A holding brake clamps one turning disc between a moving steel plate and a fixed one. That disc is the part wanted, 20,000 a year.

- Clamping force: 56 N from springs.
- It must hold at least 0.4 N m, using both faces, dry.
- Fixed plate: starts at 29 mm diameter. Moving plate: guide slots come in to 38.4 mm diameter, and the disc must not rub over them.
- Hub on the shaft: 18 mm square with 1.5 mm corner radii. The disc slides along it by itself when released; free play at most 1.2°.
- Released, the disc has 0.15 mm in all to float in. Spacers between the magnet's yoke and the fixed plate, on which the moving plate slides, are made to suit the disc's thickness, which must repeat within 0.01 mm.
- Temperature up to 110 °C, speed up to 5,000 rpm while released.

Bonding linings to a steel carrier would add pieces and glue lines to the thickness. I make the whole disc of a phenolic friction compound, pressed and cured in a shut mould, then faced parallel.

It rubs on a rim from 31.4 to 37.4 mm diameter, inside the guide slots and wholly on the fixed plate. With a mean radius of 17.2 mm and a friction of 0.3, which the compound must reach, it holds 2 x 0.3 x 56 x 0.0172 = 0.58 N m. The pressure is 56 / 324 = 0.17 MPa.

Inside the rim both faces are relieved by 0.4 mm. Only the rim touches and needs facing, and the torque arm stays known. The disc is 3.4 mm thick at the rim and 2.6 mm at the hub.

The square opening is 18.12 mm: free to slide, with 0.9° of play. Its edges are chamfered 0.3 mm to start on the hub.

The model, in CadQuery:

```python
"""Brake disc."""

import cadquery as cq

LEAD = 0.3
DISC_D, DISC_T, RUBBING_ID, DISC_RELIEF = 37.4, 3.4, 31.4, 0.4
HUB_SQUARE = 18
HUB_CORNER_R = 1.5
HUB_PLAY = 0.12


def hub_square(height, play=0.0):
    return (
        cq.Workplane("XY")
        .rect(HUB_SQUARE + play, HUB_SQUARE + play)
        .extrude(height)
        .edges("|Z")
        .fillet(HUB_CORNER_R + play / 2)
    )


rim, low, high = RUBBING_ID / 2, DISC_RELIEF, DISC_T - DISC_RELIEF
disc = (
    cq.Workplane("XZ")
    .polyline([
        (0, low), (rim - DISC_RELIEF, low), (rim, 0), (DISC_D / 2, 0),
        (DISC_D / 2, DISC_T), (rim, DISC_T), (rim - DISC_RELIEF, high), (0, high)])
    .close()
    .revolve(360, (0, 0), (0, 1))
    .cut(hub_square(DISC_T, HUB_PLAY))
)
# both mouths of the hub square
disc = (
    disc.edges()
    .filter(lambda e: min(abs(e.Center().z - low), abs(e.Center().z - high)) < 0.01 and e.Length() < HUB_SQUARE)
    .chamfer(LEAD)
)

result = disc
```
